A drone's two folding blades pivot on steel sleeves that stand on the rotor hub. A piece on top must hold the upper ends of both sleeves. Datum: the rotor axis and this piece's underside.

- The sleeves are 13.96 mm in diameter with a bore of 8.2 mm, 32 mm either side of the axis. They stand 3 mm above the underside.
- An M8 bolt passes down each sleeve into the hub and clamps the stack.
- A 38 mm plastic washer lies under the piece round each sleeve and needs backing.
- Each blade pulls outward with 7.8 kN at full speed. The hub takes half.
- The sleeves must not shift under load. The depth to which they enter also sets the friction of the blades' pivots.
- It spins at 3,400 rpm, in spray.
- 800 a year.

The two blades pull in opposite directions, so this piece is a tie: 3.9 kN runs through it from sleeve to sleeve. I mill it from 7075-T6, 7 mm thick, and anodise it.

Each sleeve enters a 14 H7 seat, 3 mm deep, with a small lead-in so that both go in together. The seats are placed within 0.03 mm, since two sleeves must fit at once, and their depth is held as closely.

The ends are about 33 mm wide, which backs most of each washer. Between them the piece narrows to about 23 mm, and a 4 mm deep recess in the top saves weight. That leaves 123 mm², or 32 MPa in tension. The pull enters below the middle of the section, and bending roughly doubles that.

The bolt heads sit in 1.2 mm recesses, which leaves 2.8 mm of metal over each seat.

The part in CadQuery (millimetres):

```python
"""Prop clamp. It ties the tops of the two sleeves together."""

import cadquery as cq

BLADE_PIVOT = 32
SLEEVE_D = 14
CLAMP_T = 7
CLAMP_SINK = 4
SLEEVE_SEAT = 3
SLEEVE_LEAD_IN = 0.3
BLADE_BOLT_SINK = 1.2

BLADE_PIVOTS = [(BLADE_PIVOT, 0), (-BLADE_PIVOT, 0)]

clamp = (
    cq.Workplane("XY")
    .polyline([(50, 19), (0, 11), (-50, 19), (-50, -19), (0, -11), (50, -19)])
    .close()
    .extrude(CLAMP_T)
)
clamp = clamp.edges("|Z").edges(">>X[1]").fillet(50)
clamp = clamp.edges("|Z").edges("<X or >X").fillet(15)

sink = (
    cq.Workplane("XY", origin=(0, 0, CLAMP_T - CLAMP_SINK))
    .box(38, 10, CLAMP_SINK, centered=(True, True, False))
    .edges("|Z")
    .fillet(4)
)
clamp = clamp.cut(sink)

clamp = (
    clamp.faces(">Z")
    .workplane(origin=(0, 0, CLAMP_T))
    .pushPoints(BLADE_PIVOTS)
    .cboreHole(8.2, 15, BLADE_BOLT_SINK)
)

# The two sleeves' seats with their lead-ins
clamp = (
    clamp.faces("<Z")
    .workplane(origin=(0, 0, 0))
    .pushPoints(BLADE_PIVOTS)
    .circle(SLEEVE_D / 2)
    .cutBlind(-SLEEVE_SEAT)
)
clamp = (
    clamp.faces("<Z")
    .edges("%CIRCLE")
    .edges(cq.selectors.RadiusNthSelector(0))
    .chamfer(SLEEVE_LEAD_IN)
)

result = clamp
```
